- Job: housing round the middle of an optical tracker's beam, where the beam sits on its tilt head and the camera leads enter.
- Datum: the beam's axis at mid-length.
- Beam: aluminium tube, 80 mm outside. It has an M10 threaded insert on its underside and an 18 mm lead hole at the back.
- Tilt head: flat plate, 72 × 90 mm, its top 58 mm below the axis. An M10 stud rises from it into the insert and clamps with up to 5 kN.
- Leads: two, 5 mm thick, side by side, straight into the lead hole.
- The camera housings begin 330 mm either side of the middle.
- The beam must not rock on the plate. The tracker weighs about 6 kg.
- Indoors, dust and oil mist. 40 a year.

The hub is a hollow shell that must also pass a clamp force. Printed in PA12, shell, collars and boss come as one piece without a mould, and it is painted afterwards.

The shell is 220 mm long and tapers toward its ends, with walls of about 3 mm. Its end collars have an 80.2 mm bore, which leaves 0.1 mm all round for adhesive. Printing holds such a bore only to about ±0.3 mm, and a tight one won't go over the tube. Each hub is therefore tried on its beam before painting, and collars and boss are sanded where they bind. The bore stays unpainted.

The thin wall alone would bend under the stud's pull. A 28 mm boss with an 11 mm hole therefore fills the space between plate and beam. Over its 520 mm² the 5 kN gives about 10 MPa, which PA12 can carry; whether the clamp slackens with time has to be tested.

The lead hole at the back is 14 mm, and keeps the leads near the middle of the beam's 18 mm hole. It lies 19 mm outside the tube, though, and inside the tube the leads turn off to the cameras, so a taut lead still bears on the tube's cut edge. Both edges of the tube's hole must be rounded by 1 mm before the hub goes on.

The part in CadQuery (millimetres):

```python
"""Tracker hub."""

import cadquery as cq

CLEAR = {3: 3.4, 4: 4.5, 5: 5.5, 6: 6.6, 8: 9, 10: 11, 12: 13.5, 16: 17.5}  # ISO 273 medium
BEAM = 80


def section(y, back, front, high, c):
    return (
        cq.Sketch()
        .push([((front - back) / 2, 0)])
        .rect(front + back, 2 * high)
        .reset()
        .vertices()
        .chamfer(c)
        .reset()
        .vertices()
        .fillet(8)
        .reset()
        .moved(cq.Location(cq.Vector(0, 0, -y)))
    )


def tracker_shell(rows):
    wall = 2.5
    ends = {rows[0][0]: wall, rows[-1][0]: -wall}
    outside = [section(*row) for row in rows]
    inside = [
        section(y + ends.get(y, 0), back - 1.3 * wall, front - 1.3 * wall, high - 1.3 * wall, c - wall)
        for y, back, front, high, c in rows
    ]
    outer = cq.Workplane("XZ").placeSketch(*outside).loft(ruled=True)
    cavity = cq.Workplane("XZ").placeSketch(*inside).loft(ruled=True)
    return outer.cut(cavity)


part = tracker_shell([(-110, 48, 52, 48, 24), (-78, 62, 88, 58, 24), (78, 62, 88, 58, 24), (110, 48, 52, 48, 24)])
for y in (110, -98):
    part = part.union(cq.Workplane("XZ", origin=(0, y, 0)).circle((BEAM + 5) / 2).extrude(12))
part = part.union(cq.Workplane("XY", origin=(0, 0, -57)).circle(14).extrude(27))
part = part.cut(cq.Workplane("XZ", origin=(0, 110, 0)).circle((BEAM + 0.2) / 2).extrude(220))
part = part.cut(cq.Workplane("XY").box(3, 132, 44).edges("|X").chamfer(10).translate((88.5, 0, 0)))

# stud hole; lead hole, which keeps the leads near the middle of the beam's 18 mm hole
part = part.cut(cq.Workplane("XY", origin=(0, 0, -58)).circle(CLEAR[10] / 2).extrude(20))
part = part.cut(cq.Workplane("YZ", origin=(-62, 0, 0)).circle(7).extrude(5))

result = part
```
